- Holds warm rice round two agitators and lets it fall onto rollers. Lifts out for washing.
- Datum: x from the middle; y rearward and z up from the lower agitator's axis.
- Upper agitator at y 62.4, z 46.9. Paddles 40 radius; both drop in from above.
- Journals cross the side walls. Left: lower 15, upper 18; right: lower 18, upper 15.
- Agitators are 173 long over their square ends. On the right these drop into upright slots in the drive's couplings, 24 across, which begin at x 79.
- Roller case mouth at z -53; the rice should fall within y -33 to 11, x ±72.
- Hangs in a 198 x 185 well, y -57 to 128, floor at z 107. The bay below is 151 wide at the outlet, widening 0.6° a side, and spans y -51 to 121. Niches in its sides, 27 wide and open at the top, give the agitators' ends room out to x ±87.5.
- A 124 x 52 heater plate presses up at y 72, z -8, sloping 36.9° up to the rear.
- A 3 mm stripping plate, 143.4 wide, slides in at the front, lower edge at z -19.
- Snap-in keepers have 8 mm buttons at y 31.5, z 60.
- 54 N of rice; 1,200 a year.

PP suits warm, vinegared rice and daily washing. Moulded upside down, the trough leaves the tool in one pull, because its sides widen 0.6° toward the top.

The floor follows the heater plate's 36.9° slope. Both paddle circles pass 6.7 mm above it, so little rice is left lying. Its 3 mm wall lies flat on the plate. The outlet is 44 x 144.

Agitators that drop in need seats open at the top: U slots 0.3 mm wider than their journals. With 15 and 18 mm crossed over between the sides, neither agitator drops in the wrong way round.

A flange of 196 x 183 hangs in the well with 1 mm all round. At the front two ribs guide the stripping plate and two stops carry it at its height. Holes of 8.5 mm for the keepers' buttons are drilled afterwards, so the mould needs no side cores there.

The part in CadQuery (millimetres):

```python
"""Lower hopper. The origin is the whole machine's: here the lower agitator's axis lies at y 112, z 345."""

import math
import cadquery as cq

LEAST_DRAFT = 0.6
DECK_WELL_Z = 452
MODULE = 1
UPPER_TEETH, LOWER_TEETH = 104, 52  # the agitators run 1 : 2, so both coupling slots stand upright at every half turn of the upper one
LOWER_AGITATOR = (112, 345)
CORE_L = 173
JOURNALS = {-1: 15, 1: 18}  # the lower agitator's, left and right; the upper one lies end for end, and neither drops in the wrong way round
TROUGH_HALF, TROUGH_WALL = 72, 3
TROUGH = [(79, 293), (123, 293), (123.1, 295), (212, 361.7, 30), (228, 385, 30), (229.5, 455), (64.5, 455), (66, 322, 6), (78.8, 304, 6)]
KEEPER_CATCH = (143.5, 405)
BUTTON_D = 8


def polar(r, angle, about=(0, 0)):
    return about[0] + r * math.cos(math.radians(angle)), about[1] + r * math.sin(math.radians(angle))


def lean(depth, angle):
    return depth * math.tan(math.radians(angle))


def centres(teeth, other):
    return MODULE * (teeth + other) / 2


AGITATOR_SLOPE = 16 * 360 / (UPPER_TEETH + LOWER_TEETH)  # both coupling slots stand upright when parked
UPPER_AGITATOR = polar(centres(UPPER_TEETH, LOWER_TEETH), AGITATOR_SLOPE, LOWER_AGITATOR)


def flank(x):
    """Upright at x, looking to the right: sketches run in y and z."""
    return cq.Workplane("YZ", origin=(x, 0, 0))


def outline(points, plane, inset=0):
    """A closed wire through anticlockwise corners (u, v) or (u, v, radius), with its edges moved in by inset."""
    wire = plane
    for i, (before, here, after) in enumerate(zip([points[-1], *points], points, [*points[1:], points[0]])):
        p = cq.Vector(*here[:2])
        a, b = (p - cq.Vector(*before[:2])).normalized(), (cq.Vector(*after[:2]) - p).normalized()
        turn = math.atan2(a.cross(b).z, a.dot(b))
        left = cq.Vector(-a.y - b.y, a.x + b.x).normalized()
        p = p + left * (inset / math.cos(turn / 2))
        r = here[2] - math.copysign(1, turn) * inset if len(here) > 2 else 0
        run = r * abs(math.tan(turn / 2))
        start, end = p - a * run, p + b * run
        wire = wire.lineTo(start.x, start.y) if i else wire.moveTo(start.x, start.y)
        if r:
            middle = p + left * math.copysign(r / math.cos(turn / 2) - r, turn)
            wire = wire.threePointArc((middle.x, middle.y), (end.x, end.y))
    return wire.close()


OUTLET_Z, TROUGH_Z = TROUGH[0][1], DECK_WELL_Z + 3


def trough_half(z):
    return TROUGH_HALF + lean(z - OUTLET_Z, LEAST_DRAFT)


def trough_body(wall=0):
    low, high = TROUGH_HALF + wall, trough_half(TROUGH_Z) + wall
    front = (
        cq.Workplane("XZ")
        .polyline([(low, OUTLET_Z), (high, TROUGH_Z), (-high, TROUGH_Z), (-low, OUTLET_Z)])
        .close()
        .extrude(-300)
    )
    return outline(TROUGH, flank(-100), -wall).extrude(200).intersect(front)


def seat(at, half):
    top = TROUGH_Z + 2
    return [(at[0] - half, at[1] - half, half - 0.1), (at[0] + half, at[1] - half, half - 0.1), (at[0] + half + lean(top - at[1], LEAST_DRAFT), top), (at[0] - half - lean(top - at[1], LEAST_DRAFT), top)]


def journals(s):
    """The two journals on this side: place and diameter."""
    return [(LOWER_AGITATOR, JOURNALS[s]), (UPPER_AGITATOR, JOURNALS[-s])]


def trough_moulding():
    flange = (
        cq.Workplane("XY", origin=(0, (56 + 239) / 2, DECK_WELL_Z))
        .box(196, 239 - 56, 3, centered=(True, True, False))
        .edges("|Z")
        .fillet(7)
    )
    body = trough_body(TROUGH_WALL).union(flange).cut(trough_body())
    for s in (-1, 1):
        for at, d in journals(s):
            body = body.cut(outline(seat(at, d / 2 + 0.15), flank(s * 60)).extrude(s * (CORE_L / 2 - 58)))

    # guides and stops for the stripping plate
    level = cq.Workplane("XY", origin=(0, 0, 312))
    guides = level.pushPoints([(-71, 71.7), (71, 71.7)]).rect(8, 3.4).extrude(56, taper=LEAST_DRAFT)
    stops = level.pushPoints([(-72, 68), (72, 68)]).rect(6, 8).extrude(14, taper=LEAST_DRAFT)
    return body.union(guides.union(stops).intersect(trough_body(1)))


buttons = flank(-80).center(*KEEPER_CATCH).circle((BUTTON_D + 0.5) / 2).extrude(160)  # for the keepers' buttons

result = trough_moulding().cut(buttons)
```
